Linear actuators on a sweeper push against cross tubes of its frame. Each actuator's rear eye sits on a pin between two of these pieces.

- Datum: the middle of the tube's vertical face. The tube is 60 mm high, with about 4.5 mm corner radii.
- Pin axis: 30 mm out from the face and 35 mm above the datum. At one actuator the arrangement is turned over, with the pin below.
- Pin diameter 12 mm. The two pieces stand 44 mm apart, inside to inside.
- The actuator's eye has a radius of up to 13 mm and tilts during the stroke.
- Worst load: 6 kN along the actuator, 3 kN on each piece. Its line rises 8 to 14° from square as it leaves the tube.
- Frame welded and coated; outdoors.
- 1,800 a year.

Both actuator positions can use one flat piece, since turning it over puts the pin below the tube's centre. It is laser-cut from 8 mm S235 and welded to the tube.

The root is 48 mm long, which stays on the flat part of the 60 mm face. At 3 kN and 8° the offset pin bends the root with about 91 N·m. Over 8 × 48²/6 = 3,070 mm³ that is 30 MPa, and direct load adds 8.

Round the finished 12 mm hole the eye has a 16 mm radius, so 10 mm of steel is left. The pin bears on the hole with 3,000 / (12 × 8) = 31 MPa.

Welding pulls the pieces out of line. The two holes of a pair are therefore reamed together afterwards, so that the pin slides through both. A hole cut at 12 mm would leave the reamer no steel to true it with, so the laser cuts it at 11 mm. Drilling and reaming the pair in line to 12 mm then takes out up to 0.5 mm of offset at each hole.

The model, in CadQuery:

```python
"""Lug."""

import cadquery as cq
from cadquery.selectors import NearestToPointSelector

LUG_T = 8
LUG_REACH = 30
LUG_RISE = 35
EYE_R = 16
PILOT_D = 11  # drilled and reamed to 12 in line with its pair, after welding

lug = (
    cq.Workplane("XY")
    .polyline([
        (0, -24),
        (0, 24),
        (LUG_REACH - EYE_R, LUG_RISE + EYE_R),
        (LUG_REACH + EYE_R, LUG_RISE + EYE_R),
        (LUG_REACH + EYE_R, LUG_RISE - 14),
    ])
    .close()
    .extrude(LUG_T / 2, both=True)
    .edges(NearestToPointSelector((LUG_REACH - EYE_R, LUG_RISE + EYE_R, 0)))
    .fillet(6)
    .edges(NearestToPointSelector((LUG_REACH + EYE_R, LUG_RISE + EYE_R, 0)))
    .fillet(EYE_R)
    .edges(NearestToPointSelector((LUG_REACH + EYE_R, LUG_RISE - 14, 0)))
    .fillet(20)
    .faces(">Z")
    .workplane(origin=(LUG_REACH, LUG_RISE, 0))
    .hole(PILOT_D)
)

result = lug
```
